A small electronics box inside a pool boat's hull needs a seal under its flat, clear lid, against drips and condensation. The box's rim is 156 by 96 mm outside, with 5 mm corner radii and walls 2 mm thick. Bosses of 8 mm diameter stand in the corners, at ±73 and ±43 mm from the centre. Each takes a 2.9 mm tapping screw that holds the 3 mm acrylic lid. The lid comes off for repairs, so the seal should survive being opened and closed. One is needed a year.

Four hand-tightened screws through a thin plastic lid can't press hard, so the seal must be soft and narrow. I use 3 mm closed-cell EPDM sponge, which stands damp and recovers after opening. Solid EPDM sheet, 1.5 mm thick, would have to be squeezed to about 1.2 mm, a fifth of its thickness. On the 2 mm wall, with a modulus of about 4 MPa, it needs at least 4 × 0.2 × 2 = 1.6 N per mm of rim for that. Between screws 146 mm apart, the lid bows about 1.8 mm under only 0.1 N/mm.

So a solid gasket would lie loose along the middle of the long sides, and drips could get in there. The sponge must be a soft grade, which takes no more than 35 kPa to squeeze by a quarter. With the screws tightened until it is 1.5 mm thick at the corners, it stays squeezed by about 0.4 mm at the middle of the long sides.

The outline follows the rim, 156 by 96 mm with 5 mm corners. The band is 4 mm wide on a 2 mm wall, so it still covers the wall if it is laid a little askew. At each corner it widens to a 4.5 mm radius round the screw, with a 3.3 mm hole. The screws then locate the gasket, and no water gets in along their threads. A flat ring like this is simply cut from sheet by laser, with no die for one piece.

The model, in FreeCAD:

```python
"""Box gasket."""

import math

import FreeCAD as App
import Part
from FreeCAD import Vector

SIDES = (-1, 1)
TAPPING_CLEAR = 3.3
BOX_LONG = 156
BOX_W = 96
BOX_CORNER = 5
LID_SCREWS = [(sx * (BOX_LONG / 2 - BOX_CORNER), sy * (BOX_W / 2 - BOX_CORNER)) for sx in SIDES for sy in SIDES]
GASKET_T = 3  # soft closed-cell sponge, as cut; the lid's screws squeeze it to 1.5 at the corners
GASKET_W = 4

gasket = Part.makeBox(BOX_LONG, BOX_W, GASKET_T, Vector(-BOX_LONG / 2, -BOX_W / 2, 0))
gasket = gasket.makeFillet(BOX_CORNER, [e for e in gasket.Edges if e.BoundBox.ZLength > GASKET_T / 2])
gasket = gasket.cut(Part.makeBox(
    BOX_LONG - 2 * GASKET_W, BOX_W - 2 * GASKET_W, GASKET_T + 2,
    Vector(-BOX_LONG / 2 + GASKET_W, -BOX_W / 2 + GASKET_W, -1),
))

pads = []
holes = []
for x, y in LID_SCREWS:
    pad = Part.makeCylinder(BOX_CORNER - 0.5, GASKET_T)
    # the cylinder's seam points to the outer corner, inside the frame
    pad.rotate(Vector(0, 0, 0), Vector(0, 0, 1), math.degrees(math.atan2(math.copysign(1, y), math.copysign(1, x))))
    pad.translate(Vector(x, y, 0))
    pads.append(pad)
    holes.append(Part.makeCylinder(TAPPING_CLEAR / 2, GASKET_T + 2, Vector(x, y, -1)))

gasket = gasket.multiFuse(pads).removeSplitter()
gasket = gasket.cut(holes)

result = gasket
Part.show(result)
```
